- One half of a hand-turned collar that locks a drone's folding arm. The split plane contains the arm's axis.
- Positions are from the collar's mouth when locked.
- The fixed shell is 52 mm in diameter and goes only half way round the arm. When locked, the mating half covers it and this half covers the open side. The shell's helical ridges, 0.5, 6.5 and 12.5 mm in at its middle, are 1.5 mm high, 3 mm wide at the root and 2.2 mm at the crest.
- From 33.5 to 57.5 mm, the shell and then a bead on the arm's sleeve share a cone. It narrows at 10° per side from 52 mm.
- Behind them is a 40 mm tube carrying a 40 x 1.5 mm O-ring that must drag.
- The mating half has M3 holes on both sides: at 10, 36 and 45 mm, 33.5 mm off the axis, and at 58 mm, 30.3 mm off it.
- Hand torque is 5 N m; the joint carries up to 133 N m.
- Chemical mist and grit; 2,000 a year.

Splitting the collar lets an inside thread be moulded without an unscrewing core. Glass-filled nylon gives stiffness for the wedge, and 2,000 a year carries the mould.

Two ribs catch the shell's ridges as this half turns past them. Each spans 60° either side of the half's middle, then fades to a point over 20° more, so it can find its start. They sit half a pitch along from those of the mating half, which continues the 6 mm helix across the seam. When locked, this half's ribs stand over the open side and touch nothing; the mating half's ribs hold the wedge's thrust.

The collar's 10° cone presses on shell and sleeve together; when locked, this half bears on the sleeve's bead alone. It runs 1.5 mm past the bead to follow wear. At 46 mm the wall would be 6.6 mm thick; a groove in the cone brings it to 3.9 mm, and two more grooves do the same job nearby.

The tail bore is 40.2 mm and keeps the collar square on the tube. It holds a 2.2 mm wide O-ring groove. Flanges 4.5 mm thick take the M3 screws.

The part in FreeCAD (millimetres):

```python
"""Collar half B, with its mouth at x = 0. Places on the shell and sleeve are from an origin 20.5 mm before the locked mouth (LOCKED_X)."""

from math import cos, radians, sin, tan

import FreeCAD as App
import Part
from FreeCAD import Vector

SIDES = (1, -1)
CLEAR = {3: 3.4, 4: 4.5, 5: 5.2, 6: 6.2}
DRAFT = 1
TUBE_D = 40
STUB_D = 52
SLEEVE_X = (-6, 78)
WEDGE, WEDGE_X = 10, 54  # one cone runs over the shell's tip and the sleeve's bead
WEDGE_BITE, WEDGE_TAKE_UP = 0.02, 1.5  # the collar stretches so much at 5 N m, and can follow wear so far
THREAD_PITCH, THREAD_H, THREAD_ROOT, THREAD_CREST, THREAD_PLAY = 6, 1.5, 3, 2.2, 0.2
STUB_THREADS_X, THREAD_BAND_X = (21, 27, 33), (18, 36)
COLLAR_RIB_HALF, COLLAR_RIB_POINT = 60, 20  # two whole turns, whose ribs end in points at each seam
COLLAR_X, COLLAR_L, COLLAR_R, COLLAR_WAIST, COLLAR_TAIL_PLAY = 70, 72, 30.4, 46, 0.2
LOCK_TURNS = 8.25  # from run back to tight; the last two and a half are on the thread
LOCKED_X = COLLAR_X - LOCK_TURNS * THREAD_PITCH
DRAG_RING_AT = 65.5
DRAG_GROOVE = (2.2, 1.3)
COLLAR_FLANGE_T, COLLAR_BOLT_EDGE = 4.5, 3.7
COLLAR_CORING = [(52.5, 54.5, 24.6), (44.5, 48.5, 26.5), (38.5, 40.5, 27)]  # grooves in the cone keep the wall even: from, to, radius
COLLAR_FLANGES = [((4, 51), 33.5, (10, 36, 45)), ((54, 62), 30.3, (58,))]  # from and to, radius of the bolts, their places


def outline(corners, y=0, inset=0):
    """A wire through corners (x, z) or (x, z, radius) at a given y; a convex one can be inset."""
    points = [Vector(c[0], y, c[1]) for c in corners]
    bends = []
    for i, corner in enumerate(corners):
        p = points[i]
        back = (points[i - 1] - p).normalize()
        ahead = (points[(i + 1) % len(points)] - p).normalize()
        angle = back.getAngle(ahead)
        if inset:
            p = p + (back + ahead) * (inset / sin(angle))
        if len(corner) == 3:
            radius = corner[2] - inset
            reach = radius / tan(angle / 2)
            middle = (back + ahead).normalize() * (radius / sin(angle / 2) - radius)
            bends.append([p + back * reach, p + middle, p + ahead * reach])
        else:
            bends.append([p])
    edges = []
    for i, bend in enumerate(bends):
        edges.append(Part.LineSegment(bends[i - 1][-1], bend[0]).toShape())
        if len(bend) == 3:
            edges.append(Part.Arc(*bend).toShape())
    return Part.Wire(edges)


def pad(corners, height, draft=0):
    """Extrudes an outline from y = 0 towards -y, narrowing by the draft."""
    return Part.makeLoft([outline(corners), outline(corners, -height, height * tan(radians(draft)))], True, True)


def thread_section(root, crest, x, angle, share=1):
    """The lock's trapezoidal thread about x, at an angle from -y; share is how much of it stands."""
    out = Vector(0, -cos(radians(angle)), -sin(radians(angle)))
    sunk, top = root + (root - crest) / 4, root + (crest - root) * share
    foot, head = share * (THREAD_ROOT + (THREAD_ROOT - THREAD_CREST) / 4) / 2, share * THREAD_CREST / 2
    middle = x + THREAD_PITCH * angle / 360
    points = [out * r + Vector(middle + along, 0, 0) for r, along in [(sunk, -foot), (top, -head), (top, head), (sunk, foot)]]
    return Part.makePolygon(points + points[:1])


def thread_ribs(root, crest, places, half, pointed=0):
    """Part turns that reach so many degrees each way, and run out to points over a further angle."""
    ribs = []
    for x in places:
        sections = [[thread_section(root, crest, x, angle) for angle in range(-half, half + 1, 10)]]
        for s in SIDES if pointed else ():
            sections.append([thread_section(root, crest, x, s * (half + pointed * k / 2), 1 - 0.4 * k) for k in range(3)])
        ribs += [Part.makeLoft(wires, True, False, False, 8) for wires in sections]
    return ribs


def wedge_r(x):
    return STUB_D / 2 - (x - WEDGE_X) * tan(radians(WEDGE))


def collar_profile():
    """Outside, tail land with the O-ring's groove, cone, plain bore and the thread's root."""
    tail, bore, floor = (TUBE_D + COLLAR_TAIL_PLAY) / 2, STUB_D / 2 + THREAD_PLAY, TUBE_D / 2 + DRAG_GROOVE[1]
    cone_start, cone_end = WEDGE_X - (THREAD_PLAY + WEDGE_BITE) / tan(radians(WEDGE)) - LOCKED_X, SLEEVE_X[1] + WEDGE_TAKE_UP - LOCKED_X
    thread_end, half = THREAD_BAND_X[1] + WEDGE_TAKE_UP - LOCKED_X, DRAG_GROOVE[0] / 2
    on_cone = lambda x: (wedge_r(LOCKED_X + x) - WEDGE_BITE, x)
    grooves = [corner for start, end, r in COLLAR_CORING for corner in (on_cone(end), (r, end - 0.3, 0.5), (r, start + 0.3, 0.5), on_cone(start))]
    return [(bore + THREAD_H + 0.5, 0), (COLLAR_R - 1, 0), (COLLAR_R, 1), (COLLAR_R, COLLAR_WAIST), (26.3, 57), (23.4, COLLAR_L - 1), (22.4, COLLAR_L), (tail, COLLAR_L),
            (tail, DRAG_RING_AT + half), (floor, DRAG_RING_AT + half - 0.1), (floor, DRAG_RING_AT - half + 0.1), (tail, DRAG_RING_AT - half), (tail, cone_end + 0.2),
            on_cone(cone_end), *grooves, (bore, cone_start), (bore, thread_end + 1), (bore + THREAD_H, thread_end), (bore + THREAD_H, 0.8)]


shift = THREAD_PITCH / 2

flank = (THREAD_ROOT + THREAD_CREST) / 2 - THREAD_PLAY * (THREAD_ROOT - THREAD_CREST) / 2 / THREAD_H
bore = STUB_D / 2 + THREAD_PLAY

profile = outline([(x, r, *rounding) for r, x, *rounding in collar_profile()])
half = Part.Face(profile).revolve(Vector(0, 0, 0), Vector(1, 0, 0), 180)
flanges, holes = [], []
for (start, end), r, bolts in COLLAR_FLANGES:
    for s in SIDES:
        inner, outer = s * (r - 5.3), s * (r + COLLAR_BOLT_EDGE)
        flanges.append(pad([(start, inner), (end, inner), (end - 0.3, outer, 3), (start + 0.3, outer, 3)], COLLAR_FLANGE_T, DRAFT))
        for x in bolts:
            tip = CLEAR[3] / 2 - COLLAR_FLANGE_T * tan(radians(0.6))
            holes.append(Part.makeCone(CLEAR[3] / 2, tip, COLLAR_FLANGE_T, Vector(x, -COLLAR_FLANGE_T, s * r), Vector(0, 1, 0)))
half = half.multiFuse(flanges).removeSplitter()
half = half.cut(Part.makeCompound(holes))
ribs = thread_ribs(bore + THREAD_H, bore, [x - flank - LOCKED_X + shift for x in STUB_THREADS_X[1:]], COLLAR_RIB_HALF, COLLAR_RIB_POINT)
half = half.multiFuse(ribs).removeSplitter()

result = half
Part.show(result)
```
